Close the upper end of a rover arm's elbow. The elbow's motor hangs inside an upright aluminium barrel, 125 mm outside diameter, and your part faces the sky. Snow will lie on it, melt against the warm motor and freeze again, so water must not get past it, down to −35 °C.

The barrel's rim is flat, and is counterbored to 109 mm for a depth of 6 mm, with a 0.8 mm chamfer at the mouth. Below that the bore is 108 mm. The motor's rear cap comes up to 6 mm below the rim and must not be touched. Above the rim there is free space for 30 mm. The encoder and brake are reached from this end, so the part has to come off and go back in the field without losing its seal. It carries no working load, only a hand leaning on it. One a year.

A flat gasket would depend on even screw tension each time the cover goes back on. I put an O-ring round a spigot instead, where the bore squeezes it whatever the screws do.

The cover is turned from 6061-T6. Its spigot is 108.88 mm across and 5 mm long, which centres it in the 109 mm counterbore and stays 1 mm clear of the motor's cap. The groove is 2 mm wide with a floor of 106.6 mm. That leaves 1.2 mm for a 1.5 mm ring, a squeeze of one fifth. The ring is 106 mm inside and of EPDM, which stays elastic to about −45 °C; common nitrile stiffens from about −30 °C. It goes in with silicone grease, as mineral grease swells EPDM. A 1.2 mm land separates the groove from the flange and keeps the ring below the barrel's chamfer, and the spigot's tip is chamfered so that it enters easily. The ring stands 109.6 mm across in its groove, and the barrel's chamfer, 110.6 mm wide at the mouth, gathers it in.

The flange is 125 mm, flush with the barrel, and 8 mm thick, stiff enough to lean on. Four M4 screws on a 117 mm circle go into the middle of the barrel's 8 mm wall. The top is plain, so water has no pocket to stand in but the screws' sockets. Fill these with grease, or ice will keep the key out.

A plain flange, flush with the barrel, would leave nothing to lift the cover by, while the ring and any ice hold it down. So two slots for a screwdriver are milled into the flange's underside, opposite each other and midway between screws, 10 mm wide, 2 mm high and 5 mm deep from the edge. They lie outside the ring, so the seal is not touched. Fill them with silicone grease too, against ice. The screws let the cover sit a quarter turn round, so put it on with the slots at the arm's sides: toward the shoulder the upper tube's flange is in the screwdriver's way, and opposite that the motor's plug.

The part in build123d (millimetres):

```python
"""Elbow cover. It faces the sky, and is closed and sealed.

Drawn upside down: z runs down into the barrel, whose rim is at z = -132; the cover's top is at z = -140.
"""

import math
from typing import NamedTuple
from build123d import *

LEAD = 0.5  # lead-in chamfer of bores and spigots
WIDE_SLIP = 0.12
BARREL_D = 125
ELBOW_BARREL = 135
LID_SEAT = 3
COVER_T = 8
BARREL_SEAT = 109
COVER_SPIGOT = 5
RING_GROOVE = (106.6, 2, 1.2)
PRY_SLOT = (10, 5, 2)  # for a screwdriver: width, depth from the flange's edge, height
CLEARANCE = {3: 3.4, 4: 4.5, 5: 5.5, 6: 6.6, 8: 9.0, 10: 11.0, 12: 13.5, 16: 17.5}
COUNTERBORE = {3: 7.0, 4: 8.5, 5: 9.5, 6: 11.5, 12: 20.0}
CAP, BUTTON = "ISO4762", "ISO7380"
Z = Vector(0, 0, 1)
STANDING, HANGING = (Align.CENTER, Align.CENTER, Align.MIN), (Align.CENTER, Align.CENTER, Align.MAX)
CUT = Mode.SUBTRACT


def ring(r, count, z=0.0, start=0.0):
    return [(r * math.cos(a), r * math.sin(a), z) for a in (math.radians(start + 360 * k / count) for k in range(count))]


def facing(origin, z_dir):
    return Location(Plane(origin, z_dir=z_dir))


def section(steps):
    """The half section of a turned piece through (diameter, z) or (diameter, z, chamfer)."""
    with BuildSketch(Plane.XZ) as sketch:
        Polygon(*[(s[0] / 2, s[1]) for s in steps], align=None)
        for s in steps:
            if len(s) > 2:
                chamfer(sketch.vertices().sort_by_distance((s[0] / 2, s[1], 0))[0], s[2])
    return sketch.sketch


def sleeve(bore, d, z0, z1, lead=LEAD):
    return section([(bore, z0, lead), (d, z0, lead), (d, z1, lead), (bore, z1, lead)] if lead else [(bore, z0), (d, z0), (d, z1), (bore, z1)])


class Bolts(NamedTuple):
    """A pattern of screws: each seat is the face under a head, z out of the work; grip is what they pass before their thread bites.

    Every screw without a lock nut goes in with medium thread locker.
    """

    m: int
    length: float
    grip: float
    seats: list
    kind: str = CAP
    sunk: float = 0.0

    def moved(self, *places):
        return self._replace(seats=[place * seat for place in places for seat in self.seats])


def bolts(m, length, grip, points, out, kind=CAP, sunk=0.0):
    return Bolts(m, length, grip, [facing(p, out) for p in points], kind, sunk)


def clear(*patterns, at=Location()):
    """Clearance holes and counterbores, in a piece that is placed at 'at'."""
    for b in patterns:
        with Locations(*[at.inverse() * seat * Pos(0, 0, 0.5) for seat in b.seats]):
            Cylinder(CLEARANCE[b.m] / 2, b.grip + 1, align=HANGING, mode=CUT)
        if b.sunk:
            with Locations(*[at.inverse() * seat for seat in b.seats]):
                Cylinder(COUNTERBORE[b.m] / 2, b.sunk + 1, align=STANDING, mode=CUT)


RING_GROOVE_Z = tuple(LID_SEAT - ELBOW_BARREL + RING_GROOVE[2] + z for z in (0, RING_GROOVE[1]))


def cover_bolts(barrel):
    return bolts(4, 16, COVER_T, ring((BARREL_D + BARREL_SEAT) / 4, 4, LID_SEAT - barrel - COVER_T, 45), -Z, BUTTON)


def barrel_cover(length, middle):
    """The section runs on through middle, from the spigot's end to the outer face."""
    z, spigot = LID_SEAT - length, BARREL_SEAT - WIDE_SLIP
    revolve(section([(BARREL_D, z - COVER_T, 1), (BARREL_D, z, LEAD), (spigot, z), (spigot, z + COVER_SPIGOT, LEAD), *[(d, z + up, *lead) for d, up, *lead in middle]]), Axis.Z)
    clear(cover_bolts(length))


with BuildPart() as part:
    barrel_cover(ELBOW_BARREL, [(0, COVER_SPIGOT), (0, -COVER_T)])
    revolve(sleeve(RING_GROOVE[0], BARREL_SEAT, *RING_GROOVE_Z, 0), Axis.Z, mode=CUT)
    with Locations(*ring(BARREL_D / 2, 2, LID_SEAT - ELBOW_BARREL, 90)):  # at the arm's sides, which lie along y
        Box(PRY_SLOT[0], 2 * PRY_SLOT[1], 2 * PRY_SLOT[2], mode=CUT)

result = part.part
```
